- The sealing face inside a drone's thin plastic lid. It presses on a foam gasket and keeps the lid round.
- Datum: the lid's axis and the gasket's upper face.
- Gasket: radius 107.5 to 113.5 mm; squeezed from 6 to 3.6 mm, it pushes up with about 56 N in all.
- The lid is held down at only two points, front and rear. The seal must stay pressed at the sides too.
- Lid: its inside narrows from radius 118.2 mm at the datum to 117.5 mm, 1.2 mm higher. Two flats, front and rear, lie 117.4 mm from the axis. Bonded with elastic glue.
- Battery corners reach radius 96 mm; keep clear of them.
- Outdoors, −10 to 40 °C. 300 a year.

With two hold-downs and a seal that pushes all round, the lid tends to lift at the sides. The ring's stiffness resists that, so it is 5052-H32 aluminium: some thirty times as stiff as PC of the same thickness. Laser cutting suits a flat ring at 300 a year.

It is 1.2 mm thick and unbroken, from radius 104 to 117.4 mm. It covers the gasket with 3.5 mm to spare inside and 3.9 mm outside, and stays 8 mm clear of the battery's corners. The outer edge seats where the lid's inside narrows, so the lid centres it. Two flats at 117.1 mm clear the lid's own flats. The elastic glue allows for the plastic's greater expansion.

The model, in CadQuery:

```python
"""Lid flange."""

import cadquery as cq

LID_R = 120
RING_R, RING_FLAT, RING_T = (104, 117.4), 117.1, 1.2  # the lid's inner flange


def make_lid_flange():
    """An unbroken ring that bears on the gasket and keeps the lid round between its two latches; its edge seats in the lid's knee, in a fillet of elastic glue."""
    return (
        cq.Workplane("XY")
        .circle(RING_R[1])
        .circle(RING_R[0])
        .extrude(RING_T)
        .intersect(cq.Workplane("XY").rect(2 * LID_R, 2 * RING_FLAT).extrude(RING_T))
    )


result = make_lid_flange()
```
